The lowest of a food robot's trays is fixed, and also closes the floor above the electronics. Take the tops of its four steel posts as datum; they stand 64 mm to each side and 70 mm fore and aft of the middle, and each takes an M8 screw from above. The tray's surface belongs 32 mm higher. Round the posts the tower's floor has a hole 228 mm across, its edge 7 mm below the datum at the sides and 10 mm above it fore and aft; 2 mm foam fills the gap. Fore and aft the floor rises on to 25 mm at a radius of 145 mm.

The tray carries 10 kg on a round mat 2 mm thick and 274 mm across. Restaurants also lay a wider board over it, so nothing may stand above the mat. Soup must not reach the posts. 2,000 a year.

I make it as one ABS moulding: a round plate on a hollow pedestal, with no joint for soup to find.

The plate is 280 mm across. Its lip is 1.5 mm high, enough to hold the 2 mm mat in place yet half a millimetre below its top, so a wide board lies on the mat alone. The pedestal is about 225 mm across at its foot and reaches down into the floor's hole. That leaves about 1.3 mm all round, which squeezes the foam band tight.

Four wells, 16 mm across at the bottom, lead down to the posts. Each floor has an 11.3 mm hole for a steel sleeve, so the M8 screw clamps on steel and doesn't crush the plastic. Silicone plugs must close all four wells, flush under the mat; without them, soup that creeps under the mat runs down to the posts.

The floor is 2.5 mm thick, and the pedestal's wall tapers from 2.5 to about 1.6 mm at its foot. The tray has no ribs under its middle, so its sag under 10 kg is still to be tested.

The part in CadQuery (millimetres):

```python
"""Bottom tray.

z is the height above the ground the robot drives on: the post tops, the brief's datum, are at z = 521 and the tray's surface is at 553.
x runs to the sides, y fore and aft.
"""

from math import radians, tan
import cadquery as cq

THIN = 2.5
DRAFT = 1
FINE_DRAFT = 0.6
SEAM = 0.3
CASTER_H = 78
BOTTOM_T = 8
COVER_T = 5
WAIST_T = 8
POST_L = 98
COLUMN_L = 226
BOTTOM_Z = CASTER_H
FLOOR_Z = BOTTOM_Z + BOTTOM_T
COVER_Z = FLOOR_Z + POST_L
SHELF_Z = COVER_Z + COVER_T
WAIST_PLATE_Z = SHELF_Z + COLUMN_L
FOOT_Z = WAIST_PLATE_Z + WAIST_T
TRAY_POSTS = [(x, y) for x in (-64, 64) for y in (-70, 70)]
BOTTOM_TRAY_Z = 553
BOTTOM_TRAY_R, BOTTOM_LIP, PEDESTAL_R, PEDESTAL_Z = 140, 1.5, 113, 510
TRAY_WELL = 16
LIMITER_D = 11


def slope(length, angle):
    return length * tan(radians(angle))


def peg(z, d, start, end, angle=-FINE_DRAFT, places=((0, 0),)):
    """Round pegs that are d across at height z and widen by the angle upwards."""
    cone = cq.Solid.makeCone(
        d / 2 + slope(start, angle), d / 2 + slope(end, angle), end - start, cq.Vector(0, 0, start)
    )
    return (
        cq.Workplane("XY", origin=(0, 0, z))
        .pushPoints(list(places))
        .eachpoint(lambda loc: cone.moved(loc), useLocalCoordinates=True)
    )


def add_cups(body, places, floor, top, bore, hole):
    """Screw wells that hang from a top face down to a floor."""
    return (
        body.union(peg(floor, bore + 2 * THIN, 0, top - floor - 1, DRAFT, places))
        .cut(peg(floor, bore, THIN, top - floor + 1, DRAFT, places))
        .cut(peg(floor + THIN, hole, -THIN - 1, 1, places=places))
    )


top, under = BOTTOM_TRAY_Z, BOTTOM_TRAY_Z - THIN
tray = (
    peg(top, 2 * BOTTOM_TRAY_R, -6, BOTTOM_LIP, DRAFT)
    .cut(peg(top, 2 * (BOTTOM_TRAY_R - THIN), 0, BOTTOM_LIP + 1, 5))
    .cut(peg(under, 2 * (BOTTOM_TRAY_R - THIN), -10, 0))
    .union(peg(top, 2 * PEDESTAL_R, PEDESTAL_Z - BOTTOM_TRAY_Z, -1, FINE_DRAFT))
    .cut(peg(under, 2 * (PEDESTAL_R - THIN), -60, 0))
)
tray = add_cups(tray, TRAY_POSTS, FOOT_Z + POST_L, BOTTOM_TRAY_Z, TRAY_WELL, LIMITER_D + SEAM)

result = tray
```
